The tower's suction motor needs a housing that hangs under the bag chamber and lets the exhaust out. Take the motor's axis and the chamber's screw faces as z 0, with z up. The three screw bosses stand at radius 58, at 50°, 130° and 270°.

The motor weighs 920 g and runs on 230 V. Its 96 mm head reaches from z −32 to 8, its 62 mm body down to z −87. A rubber ring round the head, 102.2 mm outside, ends at z −6; the chamber squeezes its top, which lies over the head, by 0.6 mm. A rubber cup, 67 mm outside, lies 4 mm thick under the tail and reaches 8 mm up the body. Nothing rigid may touch the motor. Warm air leaves downward from holes in the head's step, at radius 40. The power plug, 11 × 6 mm, enters the tail from below, in a rigid shroud of 13 × 8 mm that reaches down to z −92.

A post leaves radius 54 free at 299°, a circuit board with its top edge at z −35 leaves 53.4 at 180°, and a duct's roof lies at z −96. We build 50,000 a year.

The weight is only about 9 N, but the squeezed ring pushes the motor down with some 100 to 200 N more. Even if the step alone bent by the whole 0.6 mm, over its 16.5 mm width it would see 3 × 1,300 × 2 × 0.6 / 16.5² = 17 MPa. Polypropylene yields at about 25 MPa, so it is enough for the step; it's a flame-retardant grade because it wraps a mains motor. Injection moulding suits a stepped pot that widens upward, since the core then leaves straight out.

Both bores grip rubber only. The upper one opens to 102 mm against the ring's 102.2, and the lower one starts at 66.8 mm against the cup's 67. The motor's head keeps about 2.5 mm of air all round.

The housing's step lies 8 mm below the motor's, so the exhaust can spread before it leaves through eighteen 11 mm holes on radius 43.3. Together they open 18 × 95 = 1,710 mm², with 4 mm webs between them. A 22 mm hole in the floor passes the plug and clears the corners of its shroud by 3.4 mm.

Walls are 2 mm. Three ears, 2.6 mm thick, reach out to the screws, and the round body stays at radius 53, clear of the post. Beside the circuit board it measures 52.6, which leaves 0.8 mm.

The ears are too thin for the squeezed ring. The one at 270° faces the other two alone and takes 43% of the load, up to 90 N. Its lever from the middle of the wall to the edge of the screw's head is 3.3 mm, so it can see 6 × 90 × 3.3 / (8 × 2.6²) = 33 MPa, which is above the yield. All three ears must become 4 mm thick, growing downward from the screw faces; that brings it to 14 MPa.

CAD program (CadQuery, mm):

```python
"""Turbine housing. Hangs under the chamber; the air leaves through the round holes in its step.
Drawn in the tower's place: the motor's axis stands at x 238, y -31, and the chamber's screw faces lie at z 150, with z up."""

import math
import cadquery as cq

LARGE = (2.9, 2.3, 3.2, 6.0)


def toward(start, length, angle):
    return start[0] + length * math.cos(math.radians(angle)), start[1] + length * math.sin(math.radians(angle))


TOWER_SEAM = 150
TURBINE_AT = (238, -31)
TURBINE_Z = 63
TURBINE_STEP = 118
TURBINE_D = (62, 96)
TURBINE_SCREWS = [toward(TURBINE_AT, 58, a) for a in (50, 130, 270)]

body, head = TURBINE_D
step, foot, top = TURBINE_STEP - 8, TURBINE_Z - 4, TOWER_SEAM

housing = (
    cq.Workplane("XZ", origin=(*TURBINE_AT, 0))
    .polyline([
        (0, foot - 2), (body / 2 + 4.4, foot - 2), (body / 2 + 5, step - 2), (head / 2 + 4.5, step - 2),
        (head / 2 + 5, top), (head / 2 + 3, top), (head / 2 + 2.5, step), (body / 2 + 3, step),
        (body / 2 + 2.4, foot), (0, foot),
    ])
    .close()
    .revolve(360, (0, 0, 0), (0, 1, 0))
)

ears = cq.Workplane("XY", origin=(0, 0, top - 2.6))
for a in (50, 130, 270):
    ears = ears.moveTo(*toward(TURBINE_AT, 54, a)).slot2D(16, 8, a)
ears = ears.extrude(2.6).cut(
    cq.Workplane("XY", origin=(*TURBINE_AT, top - 3)).circle((head + 7) / 2).extrude(4)
)

screw_holes = (
    cq.Workplane("XY", origin=(0, 0, top - 3))
    .pushPoints(TURBINE_SCREWS)
    .circle(LARGE[2] / 2)
    .extrude(4)
)
air_holes = (
    cq.Workplane("XY", origin=(*TURBINE_AT, foot - 3))
    .circle(22 / 2)
    .polarArray(43.3, 0, 360, 18)
    .circle(11 / 2)
    .extrude(step - foot + 4)
)

result = housing.union(ears).cut(screw_holes).cut(air_holes)
```
